In a small solar toy's gear train, this double gear takes the drive from a 10-tooth PA6 pinion and passes it to a 35-tooth PA6 wheel. It turns freely on a fixed 1.5 mm steel pin, and both mates turn about one axis 11 mm away. Module is 0.5, pressure angle 20°. The PA6 pinion's profile is shifted by +0.4 module and the PA6 wheel's by −0.4; their tips stand 1.3 and 0.8 modules outside their pitch circles. The required steps are 3.4:1 in and 35:9 out. Along the pin, from the plane of its right-hand face, the driving pinion spans +1.3 to −2.3 mm and the driven wheel −2.5 to −5.9 mm. A 5.8 mm pinion rubs on the right at +0.2 mm, and a fixed boss stands on the left at −6.3 mm. It runs at about 170 rpm, dry. The driven wheel takes up to 12 N·mm, and more when a child turns the crank. Make 100,000 a year.

The ratios and the 11 mm centre distance settle the teeth: 34 on the wheel, 9 on the pinion. I mould both in one piece of acetal, which runs dry on steel and against PA6.

The motor's worst tooth force is on the pinion: 12 N·mm / 8.75 mm = 1.4 N. The pinion is 4.6 mm long, so it covers the whole width of the driven wheel. The wheel carries less and is 1.5 mm wide.

A child's hand on the crank gives more. A pinion tooth is 0.8 mm thick at its root, 1 mm below its tip, so 1.4 N at the tip bends it with 6 × 1.4 × 1 / (3.4 × 0.8²) = 3.9 MPa. Acetal yields at about 60 MPa, so the teeth stand some 15 times the motor's torque, or 180 N·mm at the driven wheel. A hand that forces a jammed train beyond that can strip them.

Nine teeth would have weak, undercut roots, so the pinion's profile is shifted by +0.4 module. The wheel's is shifted by −0.4, to match the driving pinion at 11 mm. The pinion's tooth ends are chamfered by 0.5 mm, so that it slides into mesh when dropped onto the pin.

The bore is 1.65 mm, with a lead-in at both ends. The gate lies in a 0.5 mm deep well in the flat face, 4.5 mm from the centre. That is outside the 2.9 mm radius where the neighbour rubs, so its stub touches nothing.

The model, in FreeCAD:

```python
"""Third wheel."""

from math import acos, cos, pi, radians, sin, tan
import FreeCAD as App
import Part
from FreeCAD import Vector

LEAD = 0.3
RUN = 0.15  # play of a wheel or hub in its bearing
MODULE, PRESSURE, SHIFT, BACKLASH = 0.5, 20, 0.4, 0.1
PINION_TIP = 1.3
WHEEL_TIP = 0.8
TIP_GAP = 0.2
THIRD_TEETH = 34
THIRD_PINION = 9
UPPER_D = 1.5
FACE_W = 1.5
THIRD_PINION_L = 4.6
TOOTH_LEAD = 0.5  # chamfer on the ends of a pinion's teeth
GATE_R, WELL_D, WELL_DEPTH = 4.5, 2.4, 0.5  # a wheel's gate lies in a well outside the ring that its neighbour rubs


def rod(d, start, end):
    """A plain pin or hole along Z."""
    return Part.makeCylinder(d / 2, abs(end - start), Vector(0, 0, min(start, end)))


def cone(d_start, d_end, start, end):
    """A cone along Z."""
    return Part.makeCone(d_start / 2, d_end / 2, abs(end - start), Vector(0, 0, start), Vector(0, 0, end - start))


def lead_in(d, mouth, way, size=LEAD):
    """The chamfer of a hole that runs from its mouth along way."""
    return cone(d + 2 * size, d - 2 * size, mouth, mouth + 2 * size * way)


def gear_outline(teeth, shift, own_tip, mate_tip):
    """Involute teeth, the first on +X, with roots that clear the mate's tips."""
    pitch, alpha = MODULE * teeth / 2, radians(PRESSURE)
    base, root, tip = pitch * cos(alpha), pitch - MODULE * (mate_tip + TIP_GAP), pitch + MODULE * own_tip
    half = (MODULE * (pi / 2 + 2 * shift * tan(alpha)) - BACKLASH / 2) / (2 * pitch) + tan(alpha) - alpha
    first = max(base, root)
    radii = [first + (tip - first) * k for k in (0, 0.45, 1)]
    flank = [(r, half - tan(acos(base / r)) + acos(base / r)) for r in radii]
    step = 2 * pi / teeth
    edges = []
    for k in range(teeth):
        rise, fall, after = ([Vector(r * cos(n * step + way * a), r * sin(n * step + way * a), 0) for r, a in flank] for n, way in ((k, -1), (k, 1), (k + 1, -1)))
        edges.append(Part.Arc(*rise).toShape())
        edges.append(Part.LineSegment(rise[-1], fall[-1]).toShape())
        edges.append(Part.Arc(*fall[::-1]).toShape())
        if root < base:
            middle = Vector(root * cos((k + 0.5) * step), root * sin((k + 0.5) * step), 0)
            edges.append(Part.Arc(fall[0], middle, after[0]).toShape())
        else:
            edges.append(Part.LineSegment(fall[0], after[0]).toShape())
    return Part.Face(Part.Wire(edges))


def wheel_outline(teeth):
    return gear_outline(teeth, -SHIFT, WHEEL_TIP, PINION_TIP)


def pinion(teeth, root, end, shift=SHIFT, own_tip=PINION_TIP, mate_tip=WHEEL_TIP):
    """A pinion from Z = root down to end, where its teeth are chamfered to slide into mesh."""
    end_d = MODULE * (teeth + 2 * own_tip) - 2 * TOOTH_LEAD
    outline = gear_outline(teeth, shift, own_tip, mate_tip).translated(Vector(0, 0, end))
    gear = outline.extrude(Vector(0, 0, root - end))
    return gear.common(cone(end_d, end_d + 2 * (root - end), end, root))


def gate_well():
    """The well in a wheel's flat face that keeps the gate's stub below it."""
    return cone(WELL_D, WELL_D - WELL_DEPTH, 0, -WELL_DEPTH).translated(Vector(GATE_R, 0, 0))


def compound_wheel(teeth, pinion_teeth, pinion_l, bore):
    """A wheel whose flat face is at Z = 0, with a pinion behind it."""
    wheel = wheel_outline(teeth).extrude(Vector(0, 0, -FACE_W))
    wheel = wheel.fuse(pinion(pinion_teeth, -FACE_W, -FACE_W - pinion_l)).removeSplitter()
    wheel = wheel.cut(rod(bore, -FACE_W - pinion_l, 0))
    wheel = wheel.cut(lead_in(bore, 0, -1))
    wheel = wheel.cut(lead_in(bore, -FACE_W - pinion_l, 1))
    return wheel.cut(gate_well())


def make_third_wheel():
    return compound_wheel(THIRD_TEETH, THIRD_PINION, THIRD_PINION_L, UPPER_D + RUN)


result = make_third_wheel()
Part.show(result)
```
